A doll on a toy platform is held up by this one support, and the height of its shoulders depends on it. The datum is the centre of the support's foot, at the bottom of a blind 3.1 mm hole whose mouth, in the platform's top, is 16 mm higher. The doll's chest has a vertical 3.1 mm socket, 12 mm deep. Its mouth is 171 mm above the datum, 13.5 mm to the doll's right and 20.5 mm forward. The doll's hips and legs stand below it, up to 140 mm above the datum. At the hips, 7 mm to the right of the foot, their back is 10 mm forward of it.

Two thin moving rods leave the platform 11 to 14 mm to the right of the foot. Above 140 mm, one stays within 5 mm forward of the foot or behind it, and the other at least 17 mm to the right. A finger pressing on the doll's hand bends the support by up to 220 N mm where it leaves the platform. Indoor use; 200 a year.

The two sockets are not in line, and the doll's hips stand between them, so a straight support is out. I bend one from 3 mm steel C45 wire.

It stands upright in the platform, then leans in gently to a knee 143 mm above the foot. There it turns in sharply, passes between the two rods, and is upright again from 166 mm. All bends have an 8 mm radius, and both ends stay straight for the full depth of their sockets. The wire bottoms at both ends, so its own height of 183 mm sets the chest, and glue only has to hold it.

The sockets call for 3 mm wire, and stiffness needs it too. The finger's 220 N mm gives only 220 / 2.65 = 83 MPa, but it can move the chest by up to about 3 mm. A 2 mm wire would give five times as much.

The model, in build123d:

```python
"""Post, in the toy's frame: its foot's centre is at (12, 28.5, 29). +Z is up, -Y forward, +X the doll's left."""

from build123d import *

WHEEL_D = 30
AXLE_Z = WHEEL_D / 2
DECK_T = 4
WALL_H = 26
BOX_Z = AXLE_Z
DECK_Z = BOX_Z + WALL_H
PAPER_T = 0.2
PAPER_Z = DECK_Z + DECK_T
STAGE_Z = PAPER_Z + PAPER_T
DOLL_X, DOLL_Y = -5.5, 8
CHEST_Z = 200
SOCKET = 12  # depth of a wire's socket
POST_D, POST_X, POST_Y, POST_BEND = 3, 12, 28.5, 8
POST_DEPTH = 16  # below the deck's top; the post bottoms here and in the chest, and so sets the shoulders' height
POST_IN_CHEST = 4  # left of the middle
POST_KNEE, POST_NECK_Z = (5.2, 22, 172), 192  # where it turns in above the hips, and upright again


def bent(points, radius):
    """A wire's centre line through corner points."""
    with BuildLine() as line:
        FilletPolyline(*points, radius=radius)
    return line.wire()


def post_path():
    """From its foot in the deck; it leans in behind the legs and rises into the chest."""
    x, top = DOLL_X + POST_IN_CHEST, CHEST_Z + SOCKET
    return bent([(POST_X, POST_Y, PAPER_Z - POST_DEPTH), (POST_X, POST_Y, STAGE_Z + 2), POST_KNEE, (x, DOLL_Y, POST_NECK_Z), (x, DOLL_Y, top)], POST_BEND)


path = post_path()
d = POST_D

with BuildPart() as part:
    with BuildSketch(Plane(path @ 0, z_dir=path % 0)):
        Circle(d / 2)
    sweep(path=path)

result = part.part
```
